- A tool carousel turns about a horizontal axis and carries 30 tipping pockets. This piece keeps their pivot pins in place and gives the upright pockets a rest.
- Datum: carousel axis, and the front face of its disc (z = 0, toward the tools). The disc is aluminium, 20 mm thick and 1,060 mm across.
- Pins: 12 mm across, 60 mm long, lying crosswise in open seats on a 1,020 mm circle, flush with z = 0.
- Pockets: 40 mm wide, one at the middle of each pin. Each must be free to tip outward by 90 degrees.
- Each pocket's heel rests at z = 12, between radius 456 and 468 mm.
- Load: a 10 kg tool with its centre 240 mm from the pin. At the top of the carousel it presses the heel down and pulls the pin out.
- The carousel starts and stops for every pocket, so weight counts.
- Required: 40 a year.

One flat ring does both jobs. It is 12 mm thick, the height of the heels, and runs from 860 to 1,060 mm across. Its inner band, 40 mm wide, is the heels' rest.

Thirty notches, 40.6 mm wide and open at the rim, let the pockets tip out. Between them the ring's fingers cover nearly 10 mm of each pin end.

A top pocket's moment is 98 N x 0.24 m = 23.5 N m. With the heel 48 mm from the pin, that pulls on the pin with about 490 N. A finger takes half of that from each neighbour, 40 mm from the band: 19,600 N mm on 57 x 12² / 6 gives 14 N/mm². So ten M8 screws, one in every third finger, are enough.

6061-T6 keeps the ring near 7.5 kg, about a third of its weight in steel. It is laser-cut from plate, drilled in a jig and anodised.

CAD program (CadQuery, mm):

```python
"""Clamp ring. Here z = 0 is the plane of the pins' axes; the disc's front face, the brief's datum, is at z = 6."""

import cadquery as cq

CLEARANCE = {3: 3.4, 4: 4.5, 5: 5.5, 6: 6.6, 8: 9, 10: 11, 12: 13.5, 16: 17.5, 24: 26}
POCKETS = 30
POCKET_CIRCLE = 510
POCKET_W = 40
SLOT_HALF = 40
DISC_R = 530
DISC_ZS = (-14, 6)
CLAMP_RING_T = 12

pocket_slots = (
    cq.Workplane("XY")
    .polarArray(POCKET_CIRCLE, 0, 360, POCKETS)
    .rect(2 * SLOT_HALF, POCKET_W + 0.6)
    .extrude(30, both=True)
    .edges("|Z")
    .fillet(4)
)

ring = (
    cq.Workplane("XY", origin=(0, 0, DISC_ZS[1]))
    .circle(DISC_R)
    .circle(860 / 2)
    .extrude(CLAMP_RING_T)
    .cut(pocket_slots)
    .faces(">Z")
    .workplane(origin=(0, 0, 0))
    .polarArray(POCKET_CIRCLE - 20, 180 / POCKETS, 360, POCKETS // 3)
    .hole(CLEARANCE[8])
)

result = ring
```
